Design the piece that takes mortar from the end of a screw pump's stator into the outlet pipework, at up to 30 bar. Measure from its stator end. The stator has a 102 mm steel casing; its 96 mm rubber lining stands 4 mm proud and must be squeezed by 1 mm to seal, with the casing then standing on metal. The stator's opening is a slot 77 mm long, centred on the axis. A 10 mm pressure plate with a 74.5 mm hole pushes the neck onto the stator; its near face lies at 42 mm. Two 20 mm rods pass 85 mm either side of the axis. At 100 mm begins a block with a G2 female thread 28 mm deep, a 56.7 mm run-out up to 35 mm deep and then a 46 mm bore; it is set upright on thread sealant. Mortar is abrasive and sets if it lodges. We need 300 a year.

Everything here is round about one axis, so I turn it from S355 bar in two set-ups. The seat has a 102.5 mm bore with a step at 9 mm and a floor at 12 mm. That leaves 3 mm for the 4 mm lip, which gives the 1 mm squeeze before the casing lands on the step.

Behind the seat the bore starts at 82 mm, wider than the 77 mm slot, and narrows to 46 mm over a 32 mm cone, so there is no ledge for mortar to set on. The body is 124 mm across up to 42 mm, then 74 mm, which makes a broad shoulder for the pressure plate and stays clear of the rods.

The G2 spigot is 28 mm long, and 22 mm of it enters the block, so the block can still be turned upright. On its own, though, the spigot would end 13 mm short of the block's 46 mm bore, and leave a groove over 5 mm deep where mortar would set. So a plain nose 55.6 mm across carries the 46 mm bore on by 10 mm, to 132 mm; the 3 mm left is room for one turn of the thread, 2.3 mm. Left open, that slot would still take a thin ring of mortar, so the fitter fills it with sealant as the block goes on. The wall under the thread is 5.3 mm: 3 x 46 / (2 x 5.3) = 13 MPa. The nose is the thinnest, at 4.8 mm: 3 x 46 / (2 x 4.8) = 14 MPa, even with no pressure around it.

The model, in OpenSCAD:

```openscad
// Outlet neck.

$fn = 96;

G2 = 59.6;
STATOR_D = 102;
SEAT = 12;
SEAL_LIP = 4;
LIP_SQUEEZE = 1;
NECK_D = 124;
OUTLET_BACK = 30;
OUTLET_L = 122;
OUTLET_D = 74;
OUTLET_BORE = 46;
G2_L = 28;
NOSE_L = 10;  // carries the bore on into the block, past its thread

function unit(v) = v / norm(v);

// A round piece about z from its outline (diameter, z), outside upward and inside downward; square edges are chamfered.
module turned(points, edge = 0.5) {
    corners = [for (p = points) [p[0] / 2, p[1]]];
    n = len(corners);
    outline = [
        for (i = [0 : n - 1])
            let (
                here = corners[i],
                a = unit(here - corners[(i + n - 1) % n]),
                b = unit(corners[(i + 1) % n] - here)
            )
            each (edge > 0 && here[0] > 0 && cross(a, b) > 0.999
                ? [here - a * edge, here + b * edge]
                : [here])
    ];
    rotate_extrude() polygon(outline);
}

// The floor squeezes the lining's lip until the casing stands on the step.
function stator_seat() =
    let (step = SEAT + LIP_SQUEEZE - SEAL_LIP)
    [
        [82, SEAT],
        [STATOR_D - 5, SEAT],
        [STATOR_D - 5, step],
        [STATOR_D + 0.5, step],
        [STATOR_D + 0.5, 0]
    ];

back = SEAT + OUTLET_BACK;
end = OUTLET_L;

turned([
    [NECK_D, 0],
    [NECK_D, back],
    [OUTLET_D, back],
    [OUTLET_D, end - G2_L],
    [G2, end - G2_L],
    [G2, end - 2],
    [G2 - 4, end],
    [G2 - 4, end + NOSE_L],
    [OUTLET_BORE, end + NOSE_L],
    [OUTLET_BORE, back + 6],
    [82, SEAT + 4],
    each stator_seat()
]);
```
